- This is the top opening of a glass reflux condenser. It stays open to the air or takes a drying tube.
- All heights run down from the rim.
- Mates with any NS 29/32 cone to ISO 383: 29.2 mm at the mouth, taper 1:10, 32 mm long, sealed with a little grease.
- A bought NS 29 joint clip must find something to hold behind at the rim.
- At 57 mm it is fused to the condenser's glass body. The seam is 34.3 mm outside and 31.0 mm inside, and the wall there widens downward at 18.4° to the axis.
- Load: about 5 N to seat the drying tube.
- Sees solvent vapour up to 200 °C and reagents poured through it.
- 2,000 a year, without moulds.

A greased taper seals only if its surface is true, so the inside is diamond-ground after the shape has been tooled hot from borosilicate tube and annealed. The glass is the same 3.3 grade as the body, so the two fuse.

The seam's flame must not reach the ground face. A shank 25 mm long separates them, with a neck of 33 mm. Under the taper the bore opens from 26 to 29.8 mm, so the grinding wheel runs out into free space.

The wall behind the taper is about 2 mm. At the rim a square bead, 36.5 mm across and 6.5 mm high, stiffens the mouth and gives the clip an edge. The inner rim is rounded 0.8 mm, so an entering cone doesn't meet a sharp edge that could chip.

The model, in FreeCAD:

```python
"""Socket. Z runs up from the condenser's lower end: the rim is at Z = 377, the seam at Z = 320."""

import FreeCAD as App
import Part
from FreeCAD import Vector
from math import atan, cos, sin, tan

JOINT_D, JOINT_L, TAPER = 29.2, 32, 1 / 10
WIDE_R, SMALL_R = JOINT_D / 2, (JOINT_D - TAPER * JOINT_L) / 2
JOINT_WALL = 2
TUCK_H = 3
BEAD_D, BEAD_H = 36.5, 6.5
RIM_R = 0.8  # fire-polished edges
HEIGHT = 377
JACKET_D, TOP_NECK_D = 40, 33
WALL = 1.6
TOP_SHOULDER = (311.5, 322)  # from, to
THROAT_Z = HEIGHT - JOINT_L
SOCKET_SHANK = 25
SOCKET_SEAM_Z = THROAT_Z - SOCKET_SHANK
TOP_SLANT = atan((JACKET_D - TOP_NECK_D) / 2 / (TOP_SHOULDER[1] - TOP_SHOULDER[0]))
TOP_INSIDE = [z - WALL * tan(TOP_SLANT / 2) for z in TOP_SHOULDER]
SEAM_R = JACKET_D / 2 - (SOCKET_SEAM_Z - TOP_SHOULDER[0]) * tan(TOP_SLANT)
SEAM_OUT, SEAM_IN = (SEAM_R, SOCKET_SEAM_Z), (SEAM_R - WALL / cos(TOP_SLANT), SOCKET_SEAM_Z)
SOCKET_TAPER = [(SMALL_R, THROAT_Z), (WIDE_R, HEIGHT, RIM_R)]
SOCKET_OUT = [SEAM_OUT, (TOP_NECK_D / 2, TOP_SHOULDER[1], 10), (TOP_NECK_D / 2, THROAT_Z - TUCK_H, 4), (SMALL_R + JOINT_WALL, THROAT_Z - 0.5, 2),
              (WIDE_R + JOINT_WALL - TAPER * BEAD_H / 2, HEIGHT - BEAD_H, RIM_R), (BEAD_D / 2, HEIGHT - BEAD_H, 1), (BEAD_D / 2, HEIGHT, 1.5)]
SOCKET_IN = [SEAM_IN, (TOP_NECK_D / 2 - WALL, TOP_INSIDE[1], 10), (TOP_NECK_D / 2 - WALL, THROAT_Z - TUCK_H - 0.5, 2.5), *SOCKET_TAPER]
points = SOCKET_OUT + SOCKET_IN[::-1]

corners = [Vector(p[0], 0, p[1]) for p in points]
edges = []
last = corners[-1]  # the seam corners are sharp
for i, corner in enumerate(corners):
    if len(points[i]) == 3:
        rounding = points[i][2]
        back = (corners[i - 1] - corner).normalize()
        ahead = (corners[(i + 1) % len(corners)] - corner).normalize()
        half = back.getAngle(ahead) / 2
        start = corner + back * (rounding / tan(half))
        middle = corner + (back + ahead).normalize() * (rounding / sin(half) - rounding)
        end = corner + ahead * (rounding / tan(half))
        edges.append(Part.LineSegment(last, start).toShape())
        edges.append(Part.Arc(start, middle, end).toShape())
        last = end
    else:
        edges.append(Part.LineSegment(last, corner).toShape())
        last = corner

profile = Part.Face(Part.Wire(edges))
result = profile.revolve(Vector(0, 0, 0), Vector(0, 0, 1), 360)
Part.show(result)
```
